On each tine of a scrap grab this part forms the scoop that holds the load. It lies against a spine 90 mm wide, which widens to 110 mm at the upper end of the curve and to about 130 mm beyond it, and whose inner edge follows a 350 mm radius for 125°, then runs straight for 242 mm towards the pivot and 118 mm towards a tip 106 mm wide; props from the spine land on its outer face, 130 mm off the middle half way round the curve and 61 to 74 mm off at their ends, which lie 69 mm short of the curve's lower end and 49 mm short of its upper end. When the grab shuts, the space between the neighbouring tines narrows from 420 mm at the lower end of the curve to 255 mm at the tip, and each tine's share of the load is 12 kN of sharp, sliding scrap; 400 are needed a year.

Sliding scrap calls for hardness, so the shell is 15 mm wear steel of 450 HB. Such plate is best curved one way only: it is laser cut flat, then rolled to a 350 mm outer radius over 125°, with both ends left flat.

It is 310 mm wide, well inside the room between shut tines and narrow enough to work into a pile. The edge overhangs the props by 25 mm half way round and by up to 94 mm at their ends. Below them only the spine holds the shell, and the edge overhangs it by 110 mm. If the whole 12 kN bears on 100 mm of edge there, 12,000 × 110/(100 × 15²/6) gives 352 MPa, which plate this hard bears.

Both flat ends taper to 116 mm. At the tip that leaves 5 mm each side for a weld. Towards the pivot the flat stops after 158 mm, short of the hub. The corners where the tapers begin are rounded to 60 mm, so they don't hook into scrap.

The model, in build123d:

```python
"""Shell, built about the axis of its curve, with Z across its width. SHELL_CENTRE and JOINT_Y are measured from the tine's pivot."""

from math import acos, atan2, cos, degrees, dist, radians, sin, sqrt
from build123d import *

def polar(radius, angle, centre=(0, 0)):
    return (centre[0] + radius * cos(radians(angle)), centre[1] + radius * sin(radians(angle)))


def bearing_of(start, end):
    return degrees(atan2(end[1] - start[1], end[0] - start[0]))


SHELL_CENTRE, SHELL_R, SHELL_T, SHELL_W = (462, -247), 350, 15, 310
SHELL_FROM, SHELL_TO = 120, -5
SHELL_ROOT_L, SHELL_END_W, SHELL_CORNER_R = 158, 116, 60
JOINT_Y = -395  # where spine and shell end on the tip
SHELL_TAIL_L = (polar(SHELL_R, SHELL_TO, SHELL_CENTRE)[1] - JOINT_Y) / cos(radians(SHELL_TO))


def outline(points):
    """A face through the points. One with a third number is reached by an arc of that radius, which turns left if it is positive."""
    edges = []
    for a, b in zip(points, [*points[1:], points[0]]):
        start, end = Vector(*a[:2]), Vector(*b[:2])
        if len(b) == 2:
            edges.append(Edge.make_line(start, end))
            continue
        chord = end - start
        rise = abs(b[2]) - sqrt(max(b[2] ** 2 - chord.length ** 2 / 4, 0))
        right = Vector(chord.Y, -chord.X).normalized() * (1 if b[2] > 0 else -1)
        edges.append(Edge.make_three_point_arc(start, (start + end) / 2 + right * rise, end))
    face = Face(Wire(edges))
    return face if face.normal_at().Z > 0 else -face


def section(points):
    """Half section of a turned shape, from diameters and heights."""
    return Plane.XZ * outline([(d / 2, z) for d, z in points])


def band(inside, outside, z0, z1):
    return section([(inside, z0), (outside, z0), (outside, z1), (inside, z1)])


def touching(centre, radius, point, side):
    """Where a straight line from the point touches the circle."""
    return polar(radius, bearing_of(centre, point) + side * degrees(acos(radius / dist(centre, point))), centre)


def shell_end(length):
    """A flat, tapering end, from the line where the rolling begins."""
    centre, end = (0, SHELL_W / 2 - SHELL_CORNER_R), (length, SHELL_END_W / 2)
    x, y = touching(centre, SHELL_CORNER_R, end, 1)
    return [(0, -SHELL_W / 2), (x, -y, SHELL_CORNER_R), (end[0], -end[1]), end, (x, y), (0, SHELL_W / 2, SHELL_CORNER_R)]


def shell_plane(angle, way):
    """On the shell's outer face: X along it, Z inward."""
    return Plane(polar(SHELL_R, angle), x_dir=(*polar(1, angle + 90 * way), 0), z_dir=(*polar(-1, angle), 0))


with BuildPart() as shell:
    revolve(Rot(0, 0, SHELL_TO) * band(2 * (SHELL_R - SHELL_T), 2 * SHELL_R, -SHELL_W / 2, SHELL_W / 2), Axis.Z, SHELL_FROM - SHELL_TO)
    extrude(shell_plane(SHELL_FROM, 1) * outline(shell_end(SHELL_ROOT_L)), SHELL_T)
    extrude(shell_plane(SHELL_TO, -1) * outline(shell_end(SHELL_TAIL_L)), SHELL_T)

result = shell.part
```
